The front shield of a sealed DC motor joins it to a gearbox and holds its front bearing. Taking the flange face as zero and inward as positive, the gearbox side is IEC 71 B14: a 70 mm spigot out to -2.5 mm, and four M6 bolts on an 85 mm circle that reach in 9 mm, on a flange 105 mm across. Inside come a 30 × 7 mm shaft seal from 1 to 8 mm and a 40 × 12 mm bearing from 9 to 21 mm. The motor's tube, 110 mm outside, starts at 16 mm with a 104 mm register 6 mm deep. Two M5 tie bolts with 8.5 mm heads pull the motor together, 43.5 mm left and right of the axis, and their heads must stay below the flange face. The 6.5 kg motor hangs from this flange, its centre about 90 mm in, and sees 5 g jolts and hosing. Make 5,000 a year.

Flange, bearing seat and tube register must share one axis, so they belong in one piece. It is die-cast in A380, turned on both sides and powder coated.

- Jolts give 6.5 kg × 5 g × 90 mm = 29 N m. The bolts stand 60 mm apart, so two of them carry about 240 N each. Their threads are tapped 12 mm deep in bosses.
- Outside the spigot the floor is only 4 mm thick; eight ribs tie the bearing boss to the rim.
- The register has 0.04 mm of play and a groove for a 1.5 mm O-ring.
- The tie bolts' heads sit in 9.2 mm pockets, 16 mm deep, with room for a sealing ring under each.
- The rim keeps the flange's 105 mm for 12.5 mm, then steps out to the tube's 110 mm.

CAD program (build123d, mm):

```python
"""Front shield."""

import functools
import math
from collections import namedtuple
from build123d import *

Thread = namedtuple("Thread", "d pitch core depth drilled")  # core: the tap drill
Bearing = namedtuple("Bearing", "bore outside width")
Seal = namedtuple("Seal", "shaft outside width")
STOCK = 0.5  # on the machined faces of die castings
DRAFT, BLEND = 1.5, 0.8
LEAD_IN = 0.7
DRILL_POINT = 140
SPIGOT_PLAY = 0.04
SMALL_BEARING = Bearing(17, 40, 12)  # 6203, at the motor's front
MOTOR_SEAL = Seal(17, 30, 7)
THIN_CORD = 1.5
GROOVE_DEEP, GROOVE_WIDE = 0.8, 1.4  # of the cord: 20% squeeze, 70% fill
BELL_D = 105
B14_SPIGOT_D = 70
B14_SPIGOT_L = 2.5
B14_PCD = 85
B14_CHAMFER = 0.3
MOTOR_D = 110
FRONT_L = 16
FLANGE_L = 12.5  # the rim keeps the flange's diameter, BELL_D, for this length
REGISTER_D, REGISTER_L, SHIELD_ROOM_R, SHIELD_T = 104, 6, 48.5, 4
FRONT_BEARING_AT, MOTOR_SEAL_AT, SHIELD_LIP_D = 9, 1, 22
B14_THREAD = Thread(6, 1, 5, 12, 14)
TIE_R = 43.5
TIE_HOLE = 5.5
TIE_COUNTERBORE = 9.2
TIE_SEAT = 16


def polar(radius, angle):
    return radius * math.cos(math.radians(angle)), radius * math.sin(math.radians(angle))


def lean(depth, angle=DRAFT):
    return depth * math.tan(math.radians(angle))


DIAGONALS = (45, 135, 225, 315)
B14_HOLES = [polar(B14_PCD / 2, a) for a in DIAGONALS]
TIE_HOLES = [(TIE_R, 0), (-TIE_R, 0)]
ON_FLOOR = (Align.CENTER, Align.CENTER, Align.MIN)


def sketch(points, plane=Plane.XY):
    """A closed outline; a third number rounds that corner."""
    with BuildSketch(plane) as outline:
        with BuildLine():
            Polyline(*[p[:2] for p in points], close=True)
        make_face()
        for x, y, radius in (p for p in points if len(p) == 3):
            fillet(outline.vertices().sort_by_distance((x, y, 0))[0], radius)
    return outline.sketch


def turned(points, plane=Plane.XY):
    """An outline of (radius, z), revolved about the plane's normal."""
    with BuildPart() as body:
        revolve(sketch(points, Plane.XZ), Axis.Z)
    return body.part.moved(plane.location)


def solid_round(points, plane=Plane.XY):
    """The same, filled to the axis."""
    return turned([(0, points[0][1]), *points, (0, points[-1][1])], plane)


def tapping(thread):
    """A tapped hole that goes down from z = 0."""
    point = lean(thread.core / 2, 90 - DRILL_POINT / 2)
    return turned([(0, 0), (thread.d / 2, 0), (thread.d / 2, -thread.depth), (thread.core / 2, -thread.depth), (thread.core / 2, -thread.drilled), (0, -thread.drilled - point)])


def blind_core(r, depth):
    """A tapered pin that cores a hole down from a face at z = 0."""
    return solid_round([(r, STOCK), (r - lean(depth, 2.5), -depth)])


def core_pin(thread, deeper=0):
    """The pin that cores a hole for the tap drill."""
    return blind_core(thread.core / 2 - 0.3, min(thread.drilled - 1, 3 * thread.core - 2) + deeper)


def ring_groove(radius, start, cord):
    """Outline of an O-ring's groove in a spigot, toward +z."""
    root, end = radius - GROOVE_DEEP * cord, start + GROOVE_WIDE * cord
    return [(radius - SPIGOT_PLAY / 2, start), (root, start), (root, end), (radius - SPIGOT_PLAY / 2, end)]


SHIELD_R = MOTOR_D / 2
FRONT_RIM = [(BELL_D / 2 - 0.3, 0), (BELL_D / 2, 0.3), (BELL_D / 2, FLANGE_L), (SHIELD_R - 0.5, FLANGE_L), (SHIELD_R, FLANGE_L + 0.5)]


def shield_register(length):
    """The end of a shield that meets the tube: the shoulder, and the register with its O-ring groove."""
    r, end = (REGISTER_D - SPIGOT_PLAY) / 2, length + REGISTER_L
    return [(SHIELD_R, length - 0.3), (SHIELD_R - 0.3, length), (r, length), *ring_groove(REGISTER_D / 2, length + 1.5, THIN_CORD), (r, end - LEAD_IN), (r - LEAD_IN, end)]


def shield_cup(length, rim):
    """The shell of an end shield as cast; rim: its outside, from the outer face on."""
    end = length + REGISTER_L + STOCK
    outside = [*rim, (SHIELD_R + 0.7, length + STOCK), (REGISTER_D / 2 + 0.6, length + STOCK, BLEND), (REGISTER_D / 2 + 0.3, end)]
    return turned([(0, -STOCK), *outside, (SHIELD_ROOM_R + 0.2, end), (SHIELD_ROOM_R - 0.4, SHIELD_T, 1.5), (0, SHIELD_T)])


def shield_rib(height):
    with BuildPart() as rib:
        extrude(sketch([(-1.7, SHIELD_T - 1), (1.7, SHIELD_T - 1), (1.2, height), (-1.2, height)], Plane.YZ.offset(18)), amount=SHIELD_ROOM_R - 17, dir=(1, 0, 0))
    return rib.part


def shield_post(radius, top, tied=0):
    """A boss on the shield's floor; tied: how far it runs on toward +x, into the wall."""
    foot = radius + lean(top - SHIELD_T + 1)
    with BuildPart() as post:
        with BuildSketch(Plane.XY.offset(SHIELD_T - 1)):
            Circle(foot)
            if tied:
                x, y = polar(foot, 54)
                end = y - lean(tied - x, 36)
                Polygon((0, 0), (x, -y), (tied, -end), (tied, end), (x, y), align=None)
        extrude(amount=top - SHIELD_T + 1, taper=DRAFT)
    return post.part


FRONT_BOSS_TOP = FRONT_BEARING_AT + SMALL_BEARING.width
FRONT_BORE = [(MOTOR_SEAL.outside / 2, MOTOR_SEAL_AT), (MOTOR_SEAL.outside / 2, FRONT_BEARING_AT - LEAD_IN), (MOTOR_SEAL.outside / 2 + LEAD_IN, FRONT_BEARING_AT), (SMALL_BEARING.outside / 2, FRONT_BEARING_AT), (SMALL_BEARING.outside / 2, FRONT_BOSS_TOP - LEAD_IN), (SMALL_BEARING.outside / 2 + LEAD_IN, FRONT_BOSS_TOP)]
FRONT_FACE = [((B14_SPIGOT_D - SPIGOT_PLAY) / 2 - B14_CHAMFER, -B14_SPIGOT_L), ((B14_SPIGOT_D - SPIGOT_PLAY) / 2, B14_CHAMFER - B14_SPIGOT_L), ((B14_SPIGOT_D - SPIGOT_PLAY) / 2, 0)]


@functools.cache
def front_shield_casting():
    nose, seal, seat = -B14_SPIGOT_L - STOCK, MOTOR_SEAL.outside / 2, SMALL_BEARING.outside / 2
    with BuildPart() as casting:
        with Locations(*TIE_HOLES):
            add(shield_post(7.5, TIE_SEAT + 4))
        Cylinder(SHIELD_ROOM_R + 2, 2 * FRONT_L, align=ON_FLOOR, mode=Mode.INTERSECT)
        add(shield_cup(FRONT_L, [(BELL_D / 2 + 0.3, -STOCK), (BELL_D / 2 + 0.65, FLANGE_L - STOCK, BLEND), (SHIELD_R + 0.55, FLANGE_L - STOCK)]))
        add(turned([(B14_SPIGOT_D / 2 + 0.4, nose), (B14_SPIGOT_D / 2 + 0.5, -STOCK), (B14_SPIGOT_D / 2 - 4.5, -STOCK), (B14_SPIGOT_D / 2 - 4, nose)]))
        add(turned([(seal + 3, -STOCK), (B14_SPIGOT_D / 2 - 4.5, -STOCK), (B14_SPIGOT_D / 2 - 4.7, 0.8), (seal + 3.2, 0.8)]), mode=Mode.SUBTRACT)
        add(solid_round([(seal + 2, 0.5 - B14_SPIGOT_L), (seal + 3.2, 0.8), (seat + 4.6, SHIELD_T - 1), (seat + 4, FRONT_BOSS_TOP)]))
        with PolarLocations(0, 8, start_angle=22.5):
            add(shield_rib(FRONT_L - 3))
        with PolarLocations(B14_PCD / 2, 4, start_angle=DIAGONALS[0]):
            add(shield_post(6, B14_THREAD.drilled + 4, 7.5))
        add(solid_round([(SHIELD_LIP_D / 2, nose), (SHIELD_LIP_D / 2 + 0.2, MOTOR_SEAL_AT + STOCK), (seal - 0.6, MOTOR_SEAL_AT + STOCK, BLEND), (seal - 0.3, FRONT_BEARING_AT + STOCK), (seat - 0.7, FRONT_BEARING_AT + STOCK, BLEND), (seat - 0.3, FRONT_BOSS_TOP)]), mode=Mode.SUBTRACT)
        with Locations(*[Pos(p) * Rot(180, 0, 0) for p in B14_HOLES]):
            add(core_pin(B14_THREAD), mode=Mode.SUBTRACT)
        with Locations(*TIE_HOLES):
            add(solid_round([(TIE_COUNTERBORE / 2 - 0.3, -STOCK), (TIE_COUNTERBORE / 2 - 0.7, TIE_SEAT - STOCK)]), mode=Mode.SUBTRACT)
    return casting.part


with BuildPart() as shield:
    add(front_shield_casting())
    add(solid_round([*FRONT_FACE, *FRONT_RIM, *shield_register(FRONT_L)]), mode=Mode.INTERSECT)
    add(solid_round(FRONT_BORE), mode=Mode.SUBTRACT)
    with Locations(*[Pos(p) * Rot(180, 0, 0) for p in B14_HOLES]):
        add(tapping(B14_THREAD), mode=Mode.SUBTRACT)
    with Locations(*TIE_HOLES):
        Cylinder(TIE_COUNTERBORE / 2, TIE_SEAT, align=ON_FLOOR, mode=Mode.SUBTRACT)
        Cylinder(TIE_HOLE / 2, FRONT_L + REGISTER_L, align=ON_FLOOR, mode=Mode.SUBTRACT)

result = shield.part
```
